- Marks one cable port, so that a technician plugs the right cable into it.
- Sits on top of the port's glass-filled plastic body. Measured back from the port's mouth, the flat runs from 11.5 to 22.8 mm and is 9.1 mm wide.
- Some bodies have grooves 0.15 mm deep in this face, or a steel strip flush with it at the rear.
- In front of the flat, a roof rises 1.64 mm above it. The label should not stand above the roof.
- Moving air for five years, at 55 °C where it enters the card and up to 70 °C past the heat sink. Fingers brush it when cables are changed.
- Six per card: 300,000 a year.

Paper would scuff and lift in warm moving air, so the label is white polyester film with adhesive on the back. At 0.1 mm thick it bridges the shallow grooves and stays far below the roof.

It measures 10 x 4.2 mm. On a flat of 11.3 x 9.1 mm that leaves 1.3 mm to share along the length and about 2.4 mm on each side, enough to place it by hand without hanging over an edge.

The corners have a 0.9 mm radius, because a square corner is the first thing a finger catches and peels. A steel-rule die cuts the outline, and the labels stay on their liner until they are needed.

A blank label would not tell one port from another, so each of the six has its port's number, 1 to 6, printed 3 mm high in black resin ink that fingers don't rub off. The foot of the number is toward the port's mouth, so that it reads from where the cable goes in. A figure about 2 mm wide leaves about 1.1 mm of white on each side. The labels are printed before they are cut, and follow one another from 1 to 6 on the liner, so that each card takes one set: 50,000 sets a year.

The part in FreeCAD (millimetres):

```python
"""Port label. Origin: middle of the adhesive side, 16.8 mm back from the port's mouth; x runs along the port, z up.
The port's number, 1 to 6, is printed on the top face."""

import FreeCAD as App
import Part
from FreeCAD import Vector

LABEL_L = 10
LABEL_W = 4.2
LABEL_T = 0.1
LABEL_R = 0.9

label = Part.makeBox(LABEL_L, LABEL_W, LABEL_T, Vector(-LABEL_L / 2, -LABEL_W / 2, 0))
upright_edges = [e for e in label.Edges if e.BoundBox.ZLength > LABEL_T / 2]
result = label.makeFillet(LABEL_R, upright_edges)

Part.show(result)
```
